This ring carries the magnets of a direct-drive lift motor and closes their magnetic circuit. It hangs under the motor's rotating aluminium bell.

Measure downward from the bell's seat face, on the motor's axis:
- The bell centres the ring in a 116 mm recess, 2 mm deep, and has eight 3.4 mm screw holes on a 107 mm circle. The M3 screws reach 3.5 mm below the seat.
- The 42 bonded magnets form a ring 110.9 mm outside, 101 mm inside and 28 mm long, starting 4.5 mm down. Gap flux is about 0.8 T.
- The stator inside is 100 mm across.
- Fixed phase leads pass 34.5 mm down; stay above them.

Peak torque is 16 N m and top speed 2,400 rpm. Spray mist reaches it. We need 80,000 a year.

The ring has to conduct flux, so it is steel; mild S235 does that cheaply. Each pole is 7.6 mm wide at the gap, and half its flux returns through the wall: 0.8 T × 3.8 mm / 2.5 mm = 1.2 T, below saturation. That sets 116 mm outside and 111 mm inside.

At the top the bore steps in to 101 mm, leaving a flange 4 mm thick. It takes the eight M3 threads, for which a 2.5 mm wall has no room, and ends just above the magnets. Peak torque puts only 16 N m / 53.5 mm / 8 = 37 N on each screw.

The air gap is 0.5 mm, so bore and outside must run true to each other. I turn the ring from tube, which leaves much less to cut away than bar. It is 33 mm long and clears the leads by 1.5 mm. Zinc plating keeps rust off.

The model, in CadQuery:

```python
"""Rotor ring. Z points up along the motor's axis, and the bell's seat face lies at Z = 84.5."""

import cadquery as cq

RING_D, RING_BORE, RING_Z = 116, 111, (51.5, 84.5)
RING_FLANGE, RING_FLANGE_T, BELL_SCREW_R, BELL_SCREW_COUNT = 101, 4, 53.5, 8
BELL_SCREW_D = 3

RING_INSIDE = [(RING_BORE / 2 + 0.4, RING_Z[0]), (RING_BORE / 2, RING_Z[0] + 0.4), (RING_BORE / 2, RING_Z[1] - RING_FLANGE_T), (RING_FLANGE / 2, RING_Z[1] - RING_FLANGE_T)]
RING_OUTSIDE = [(RING_D / 2 - 0.8, RING_Z[0]), (RING_D / 2, RING_Z[0] + 0.8)]


def make_rotor_ring():
    return (
        cq.Workplane("XZ")
        .polyline([*RING_INSIDE, (RING_FLANGE / 2, RING_Z[1]), (RING_D / 2, RING_Z[1]), *RING_OUTSIDE[::-1]])
        .close()
        .revolve(360, (0, 0, 0), (0, 1, 0))
        .faces(">Z")
        .workplane(origin=(0, 0, RING_Z[1]))
        .polarArray(BELL_SCREW_R, 0, 360, BELL_SCREW_COUNT)
        .hole(BELL_SCREW_D, RING_FLANGE_T + 1.2)
    )


result = make_rotor_ring()
```
